The post joins deck and roof at the right front of a racing quadcopter's cage and holds the camera's side plate in place.

Origin: centre of the deck's top face, nose at -y, right at -x, z up, in mm. An M3 bolt comes up through the deck at (-16.5, -28) and reaches 4 mm above it. The roof's underside is 28.7 high at y = -27.1 and falls 11 degrees towards the tail. There an M3 screw, square to the roof at x = -16.5, reaches 4 mm in.

The camera plate fills x = -14 to -16. At the roof it is cut away 6.3 wide and 6.95 deep about the screw; at the deck, 6.65 high from y = -31.15 rearwards. The camera's tilt screw has a head 3.8 across and 2 high on the plate's outer face, at y = -34.5, z = 14.5. Pilots must reach it with a key.

An inverted landing may put 150 N on this post. We build 1,000 a year.

Pilots need the tilt screw, so the post bows forward round it and has a 4.5 mm eye there. The head sits inside the 3 mm web, with about 1.1 mm of metal at the eye's thinnest side.

The web lies outside the camera plate. At each end a boss 6 mm long reaches 2 mm inwards through the plate's cut-outs, with 0.15 mm play, and so locates the plate. Web and boss together are 5 mm wide, enough for an M3 thread with 1 mm walls.

Both threads are blind, 4.8 mm deep in 5.6 mm holes, and countersunk. The head is cut at the roof's 11 degrees, so the screw pulls square.

It is milled from 7075-T6 and anodised. The eye is the weakest section: 150 N, about 7 mm off its centre lengthwise and 1 mm sideways, gives roughly 110 MPa, far below yield. The outer edges have a 0.4 mm chamfer.

CAD program (FreeCAD, mm):

```python
"""Front post right. The deck's top face lies at z = 11.3 here, not at 0; x and y are the brief's."""

import math
import FreeCAD as App
import Part
from FreeCAD import Vector

BOLT_HEAD_H = 1.3
BOTTOM_T, ARM_T, PLATE_T = 3, 5, 2
Z_BOTTOM = BOLT_HEAD_H
Z_ARM = Z_BOTTOM + BOTTOM_T
Z_MIDDLE = Z_ARM + ARM_T
Z_DECK = Z_MIDDLE + PLATE_T
POST_X, POST_Y = 16.5, 28
SLOPE, Z_TOP = 11, 36.8
TOP_FRONT_S = -27.2
POST_W = 5
CAGE_IN = POST_X - POST_W / 2
CAGE_OUT = CAGE_IN + PLATE_T
PIVOT_Y, PIVOT_Z = -34.5, 25.8
BOSS_W, BOSS_H, BOSS_R = 6, 6.8, 1
FOOT_H = 6.5  # deep enough for a blind thread
POST_CHAMFER = 0.4
POST_EYE = 4.5
POST_TAP_DEPTH, POST_DRILL_DEPTH, M3_CORE, POST_SINK = 4.8, 5.6, 2.5, 3.5
TOP = App.Placement(Vector(0, 0, Z_TOP), App.Rotation(Vector(1, 0, 0), -SLOPE))


def on_top(s, height=0):
    """The (y, z) of a place s along the top plate, at a height over its upper face."""
    p = TOP.multVec(Vector(0, s, height))
    return p.y, p.z


def outline(corners, x):
    """A face of straight edges at x, with a tangent arc at each corner that has a radius."""
    turns = []
    for before, here, after in zip(corners[-1:] + corners[:-1], corners, corners[1:] + corners[:1]):
        p, radius = Vector(x, *here[:2]), here[2] if len(here) > 2 else 0
        back, on = (Vector(x, *before[:2]) - p).normalize(), (Vector(x, *after[:2]) - p).normalize()
        half = math.acos(back.dot(on)) / 2
        reach = radius / math.tan(half)
        turns.append((p + back * reach, p + (back + on).normalize() * (radius / math.sin(half) - radius), p + on * reach))
    edges = []
    for (start, middle, end), following in zip(turns, turns[1:] + turns[:1]):
        if start != end:
            edges.append(Part.Arc(start, middle, end).toShape())
        edges.append(Part.LineSegment(end, following[0]).toShape())
    return Part.Face(Part.Wire(edges))


def under_top(s, depth=0, radius=0):
    return (*on_top(s, -PLATE_T - depth), radius)


FRONT_FOOT = [(-POST_Y - BOSS_W / 2, Z_DECK), (-POST_Y + BOSS_W / 2, Z_DECK), (-POST_Y + BOSS_W / 2, Z_DECK + FOOT_H, BOSS_R)]
FRONT_POST = [*FRONT_FOOT, (-29, Z_DECK + FOOT_H, 1.1), (-31, 22.5, 1.5), (-31, 27.5, 1.5), (-29.5, 30, 1.5), (-26, 31, 1), (-22.4, 37, 1),
              under_top(-22.4), under_top(TOP_FRONT_S - BOSS_W / 2), under_top(TOP_FRONT_S - BOSS_W / 2, 3.6, 1.5), (-38.6, PIVOT_Z, 2), (-POST_Y - BOSS_W / 2, Z_DECK + 1.5, 1.5)]
FRONT_BOSSES = [[*FRONT_FOOT, (-POST_Y - BOSS_W / 2, Z_DECK + FOOT_H, BOSS_R)],
                [under_top(TOP_FRONT_S + BOSS_W / 2), under_top(TOP_FRONT_S - BOSS_W / 2),
                 under_top(TOP_FRONT_S - BOSS_W / 2, BOSS_H, BOSS_R), under_top(TOP_FRONT_S + BOSS_W / 2, BOSS_H, BOSS_R)]]

# The mouths of the bolt's hole from below and the screw's through the top plate.
POST_MOUTHS = [App.Placement(Vector(-POST_X, -POST_Y, Z_DECK), App.Rotation()),
               TOP * App.Placement(Vector(-POST_X, TOP_FRONT_S, -PLATE_T), App.Rotation(Vector(1, 0, 0), 180))]


def post_hole(mouth):
    """A blind, countersunk M3 hole."""
    profile = Part.makePolygon([Vector(r, 0, z) for r, z in [
        (0, 0), (POST_SINK / 2, 0), (1.5, POST_SINK / 2 - 1.5), (1.5, POST_TAP_DEPTH),
        (M3_CORE / 2, POST_TAP_DEPTH), (M3_CORE / 2, POST_DRILL_DEPTH), (0, POST_DRILL_DEPTH), (0, 0)]])
    hole = Part.Face(profile).revolve(Vector(0, 0, 0), Vector(0, 0, 1), 360)
    return hole.transformed(mouth.toMatrix())


post = outline(FRONT_POST, -CAGE_OUT).extrude(Vector(PLATE_T - POST_W, 0, 0))
post = post.cut(Part.makeCylinder(POST_EYE / 2, POST_W - PLATE_T, Vector(-CAGE_OUT, PIVOT_Y, PIVOT_Z), Vector(-1, 0, 0)))
outer_edges = [e for e in post.Edges if abs(e.CenterOfMass.x + CAGE_IN + POST_W) < 1e-4]
post = post.makeChamfer(POST_CHAMFER, outer_edges)

bosses = [outline(boss, -CAGE_IN).extrude(Vector(-PLATE_T, 0, 0)) for boss in FRONT_BOSSES]
post = post.multiFuse(bosses).removeSplitter()

for mouth in POST_MOUTHS:
    post = post.cut(post_hole(mouth))

result = post
Part.show(result)
```
